A satellite and compass module, 22 x 22 x 8 mm and 8 g, has to sit high under the plastic back of a small drone with a clear view upward, and this part carries it. From the midpoint between two M2.5 standoffs, 20 mm apart across the craft, the module's centre lies 18 mm toward the nose and its underside 17.75 mm above the standoffs' tops; the back's inner face is some 33 mm up, and a circuit board begins 30 mm ahead of the screws. Landings load it with about 7 g, or 0.5 N, it must not disturb the compass, and 150 a year are needed.

Half a newton asks for little strength, but a wobbling compass is no use, so stiffness sets the shape. It is a Z: a foot on the two standoffs, an upright 6 mm ahead of the screws, and a shelf that reaches forward under the module. All three are 1.5 mm thick and 30 mm wide.

Two 1.2 mm gussets on the middle line, one below the shelf and one above the foot, brace both corners. The middle of the foot is free for one, because the screws stand 10 mm to each side, and a driver reaches them from above.

The shelf ends 29 mm ahead of the screws, 1 mm short of the circuit board. Its top is flat, so the module can be stuck down.

PA12 is not magnetic and does not block the signal. Sintering makes the gusseted shape in one piece.

CAD program (CadQuery, mm):

```python
"""GPS bracket. x runs toward the nose, with the screws at x = -105, and z = 0 is at the standoffs' tops. Constants that end in _Z are heights above the ground."""

import cadquery as cq

RIM_Z = 102
RIB = 1.2
M25_CLEAR = 2.9
STANDOFF_L = 8
ROOT_H = 14.5
ROOT_BOLT_Y = 10
LIMB_W = 30
SPREADER_Z = RIM_Z + ROOT_H / 2
DECK_Z = SPREADER_Z + STANDOFF_L
GPS, GPS_X, GPS_Z, GPS_SCREW_X, BRACKET_T = (22, 22, 8), -87, 135, -105, 1.5


wall, top = GPS_X - GPS[0] / 2 - 1, GPS_Z - DECK_Z
bracket = (
    cq.Workplane("XZ")
    .polyline([(GPS_SCREW_X - 4, 0), (wall + BRACKET_T, 0), (wall + BRACKET_T, top - BRACKET_T), (GPS_X + GPS[0] / 2, top - BRACKET_T),
               (GPS_X + GPS[0] / 2, top), (wall, top), (wall, BRACKET_T), (GPS_SCREW_X - 4, BRACKET_T)])
    .close()
    .extrude(LIMB_W / 2, both=True)
)

# gussets
for points in (
    [(wall + 0.5, 3), (GPS_X + 4, top - 1), (wall + 0.5, top - 1)],
    [(wall + 0.5, 1), (wall + 0.5, top - 5), (GPS_SCREW_X - 3, 1)],
):
    bracket = bracket.union(cq.Workplane("XZ").polyline(points).close().extrude(RIB / 2, both=True))

screw_holes = (
    cq.Workplane("XY")
    .pushPoints([(GPS_SCREW_X, side * ROOT_BOLT_Y) for side in (1, -1)])
    .circle(M25_CLEAR / 2)
    .extrude(BRACKET_T)
)

result = bracket.cut(screw_holes)
```
